Sixteen of these posts hold a drone's two frame plates apart, and half of them also stop its folding arms.

- The plates' inner faces are 36 mm apart. The arms' sockets, 35.9 mm at their highest, turn between them.
- An M3 screw enters each end on the post's axis and reaches 5 to 7 mm in.
- An arm's flat flank, 34 mm high on half of the stops and 18 mm on the others, must come to rest 3 mm from the post's axis, whichever way the post happens to be turned.
- Swinging an arm home by hand, 20 N at 377 mm from its pivot, presses on a post only 47 mm from that pivot: 160 N from the side, spread over the height.
- Outdoors, damp mornings.
- Weight counts on an aircraft.
- 640 a year.

A stop that works at any rotation has to be round, and a flank 3 mm from the axis makes it 6 mm across. That is a stock bar size, so the post is sawn a little long, faced in the lathe to 36 mm within 0.05 mm, chamfered 0.3 mm, and tapped at both ends. The saw alone could leave it 0.2 mm short, and the plates would then pinch the arms, which have only 0.1 mm of play.

The threads are 9 mm deep, which clears the longest screw by 2 mm. Their drills go 11 mm in, leaving 14 mm of solid bar in the middle, where bending is greatest. There, 160 N spread over 36 mm gives 160 × 36 / 8 = 720 N mm, or 34 MPa on a 6 mm section. That is little for 6061-T6. Steel would add about 70 g to each aircraft for strength that nothing uses. Anodising keeps off the damp.

The model, in build123d:

```python
"""Frame post."""

from build123d import *

CORE = {2: 1.6, 3: 2.5, 4: 3.3, 5: 4.2}  # tap drills
RUN_OUT = 2  # tap drill beyond a blind thread
FRAME_GAP = 36
POST_D = 6
POST_TAP = 9
UP = (Align.CENTER, Align.CENTER, Align.MIN)
Z = Vector(0, 0, 1)


def facing(point, normal):
    return Location(Plane(origin=point, z_dir=normal))


def rod(point, way, d, length, mode=Mode.ADD):
    with Locations(facing(point, way)):
        Cylinder(d / 2, length, align=UP, mode=mode)


def hole(point, way, d, depth):
    rod(point, way, d, depth, Mode.SUBTRACT)


def tapped(point, way, d, depth):
    hole(point, way, d, depth)
    hole(point, way, CORE[d], depth + RUN_OUT)


length = FRAME_GAP
d = POST_D
screw = 3

with BuildPart() as part:
    Cylinder(d / 2, length, align=UP)
    chamfer(part.edges().filter_by(GeomType.CIRCLE), 0.3)
    tapped((0, 0, 0), Z, screw, POST_TAP)
    tapped((0, 0, length), -Z, screw, POST_TAP)

result = part.part
```
